This plate joins a robot's column to its slewing ring and ends the turn. 100 a year. Origin on the slew axis, x forward, mm.

- Below: the ring's turning part, 542 rim, 18 M12 on 505, first at 0°.
- Above: column foot, M16 at x -70, 30, 85, y ±185 and x 190, y ±225; 12 mm dowels at x -20, y ±205.
- A 126 mm pinion at x -171 must lift out upward; its hole needs a cover.
- A 72 mm cable sleeve passes the middle.
- The fixed ring's M12 screws, on 590, must be reachable from above.
- Ring teeth, on 456, are greased from above.
- Range ±165°. Just beyond, a fixed 30 mm post at 180° stops the plate through buffers 75 across, 50 high, 410 out, level with it: 480 J over 25 mm.

Column, ring and end stop meet in one flat plate, so I cut it from 25 mm S235 by laser. A ground recess, 2 mm deep and 542.08 mm across, centres the ring. The 23 mm left there gives the foot's M16 threads 1.4 diameters.

The stop is a tab on the 660 mm disc. Its sides are angled to meet each buffer squarely at 166.5°. If the buffer's force rises evenly it peaks at 2 x 480 / 0.025 = 38 kN. The tab's neck is about 48 mm wide, and about 43 mm of lever gives 38,400 x 43 / 9,700 = 170 MPa, under the 225 MPa yield of S235 this thick.

A 128 mm hole lets the pinion out, with two M5 for its cover. Two 12 mm holes on the 590 mm circle pass a 10 mm hex key; turning the column brings every fixed screw under them. Two 8 mm holes take the teeth's grease nipples. The 240 x 250 mm window clears the sleeve and saves about 10 kg.

CAD program (OpenSCAD, mm):

```openscad
// Turntable.

$fn = 96;
FINE = 360;  // facets of the large rounds
ARC = 24;  // steps in each of the tab's fillets
eps = 0.01;

SLEW_SWING = 165;
PITCH = [[3, 0.5], [4, 0.7], [5, 0.8], [6, 1], [8, 1.25], [10, 1.5], [12, 1.75], [16, 2]];
CLEAR = [[3, 3.4], [4, 4.5], [5, 5.5], [6, 6.6], [8, 9], [10, 11], [12, 13.5], [16, 17.5]];
SLIP = 0.04;  // goes on the recess's radius, so that the ring's rim slips in
PRESS = 0.02;  // a dowel's hole is reamed so much under where it is pressed in, and over where it slips in
TOOLING_D = 7;
SHOULDER = 2;  // depth of the recess that centres the slewing ring
EDGE_BREAK = 0.5;  // at 45 degrees, on the large plates' cut edges that a hand meets

function circle_of(diameter, count, start = 0) =
    [for (k = [0 : count - 1]) let (a = start + 360 * k / count) diameter / 2 * [cos(a), sin(a)]];

function grid_of(us, vs) = [for (u = us, v = vs) [u, v]];

function both(size, middle = 0) = [middle - size, middle + size];

RACE_D = 544;
INNER_PILOT = RACE_D - 2;
TABLE_SEAT_R = INNER_PILOT / 2 + SLIP;
TABLE_TOOLING = circle_of(600, 4, 45);
OUTER_BOLTS = circle_of(590, 18, 10);
INNER_BOLTS = circle_of(505, 18, 0);
MODULE = 6;
RING_TEETH = 76;
PINION_TEETH = 19;
PINION_X = -MODULE * (RING_TEETH - PINION_TEETH) / 2;
TABLE_D = 660;
TABLE_T = 25;
PINION_WAY = 128;  // the pinion comes out through the turntable
PINION_COVER_HOLES = grid_of([0], both(75));
TOOTH_NIPPLES = [for (k = both(6, RING_TEETH / 2)) circle_of(MODULE * RING_TEETH, RING_TEETH)[k]];
KEY_HOLE_D = 12;
KEY_HOLES = [for (k = [4 : 9 : 17]) OUTER_BOLTS[k]];  // a hex key reaches the outer ring's screws through these, as the column is turned
SLEW_BUFFER_D = 75;
SLEW_BUFFER_HEIGHT = 50;
SLEW_STOP_R = 410;
STOP_POST_T = 30;
SLEW_STOP = SLEW_SWING + 1.5;
FOOT_BOLTS = concat(grid_of([-70, 30, 85], both(185)), grid_of([190], both(225)));
FOOT_DOWELS = grid_of([-20], both(205));
DOWEL_D = 12;

function unit(v) = v / norm(v);
function left(v) = [-v.y, v.x];
function turned(v, a) = [v.x * cos(a) - v.y * sin(a), v.x * sin(a) + v.y * cos(a)];

// A counterclockwise outline with its corners filleted, moved inwards by inset.
function rounded(points, radii, inset = 0) =
    let (n = len(points))
    [for (i = [0 : n - 1])
        let (
            q = points[i],
            u = unit(q - points[(i + n - 1) % n]),
            w = unit(points[(i + 1) % n] - q),
            turn = atan2(cross(u, w), u * w),
            mitre = (left(u) + left(w)) / (1 + u * w),
            r = radii[i] * sign(turn)
        )
        each (r == 0
            ? [q + inset * mitre]
            : [for (k = [0 : ARC]) q + r * mitre + (inset - r) * left(turned(u, turn * k / ARC))])];

module drill(places, d, depth) {
    for (p = places)
        translate([p.x, p.y, TABLE_T - depth])
            cylinder(d = d, h = depth + eps);
}

module drill_through(places, d) {
    drill(places, d, TABLE_T + eps);
}

module tap_blind(places, m, depth) {
    pitch = lookup(m, PITCH);
    drill(places, m, depth);
    drill(places, round((m - pitch + 0.01) * 10) / 10, depth + 3 * pitch);
}

face = [for (x = both(SLEW_BUFFER_D / 2, SLEW_STOP_R))
    turned([-x, STOP_POST_T / 2 + SLEW_BUFFER_HEIGHT], -SLEW_STOP)];
tab = concat([[TABLE_D / 2 - 10, 45]], face);  // it meets each buffer squarely

module disc() {
    r = TABLE_D / 2;
    rotate_extrude($fn = FINE)
        polygon([
            [0, 0], [r - EDGE_BREAK, 0], [r, EDGE_BREAK],
            [r, TABLE_T - EDGE_BREAK], [r - EDGE_BREAK, TABLE_T], [0, TABLE_T]
        ]);
}

module stop_tab() {
    corners = concat([for (p = tab) [p.x, -p.y]], [for (i = [2 : -1 : 0]) tab[i]]);
    radii = [0, 10, 10, 10, 10, 0];
    layers = [  // height, inset
        [0, EDGE_BREAK], [EDGE_BREAK, 0],
        [TABLE_T - EDGE_BREAK, 0], [TABLE_T, EDGE_BREAK]
    ];
    n = len(rounded(corners, radii));
    polyhedron(
        points = [for (l = layers) for (p = rounded(corners, radii, l[1])) [p.x, p.y, l[0]]],
        faces = concat(
            [[for (i = [0 : n - 1]) i]],
            [[for (i = [n - 1 : -1 : 0]) 3 * n + i]],
            [for (j = [0 : 2], i = [0 : n - 1])
                let (a = j * n + i, b = j * n + (i + 1) % n)
                each [[a, a + n, b + n], [a, b + n, b]]]
        )
    );
}

module window() {
    translate([66, 0, -eps])
        linear_extrude(TABLE_T + 2 * eps)
            offset(r = 60, $fn = 180)
                square([240 - 2 * 60, 250 - 2 * 60], center = true);
}

module table() {
    difference() {
        union() {
            disc();
            stop_tab();
        }
        window();
        drill_through([[PINION_X, 0]], PINION_WAY, $fn = 180);
        translate([0, 0, -eps])
            cylinder(r = TABLE_SEAT_R, h = SHOULDER + eps, $fn = FINE);
        drill_through(TABLE_TOOLING, TOOLING_D);
        drill_through(INNER_BOLTS, lookup(12, CLEAR));
        drill_through(KEY_HOLES, KEY_HOLE_D);
        drill_through(FOOT_BOLTS, 16);
        drill_through(FOOT_DOWELS, DOWEL_D - PRESS);
        drill_through(TOOTH_NIPPLES, 8);
        tap_blind([for (p = PINION_COVER_HOLES) p + [PINION_X, 0]], 5, 12);
    }
}

table();
```
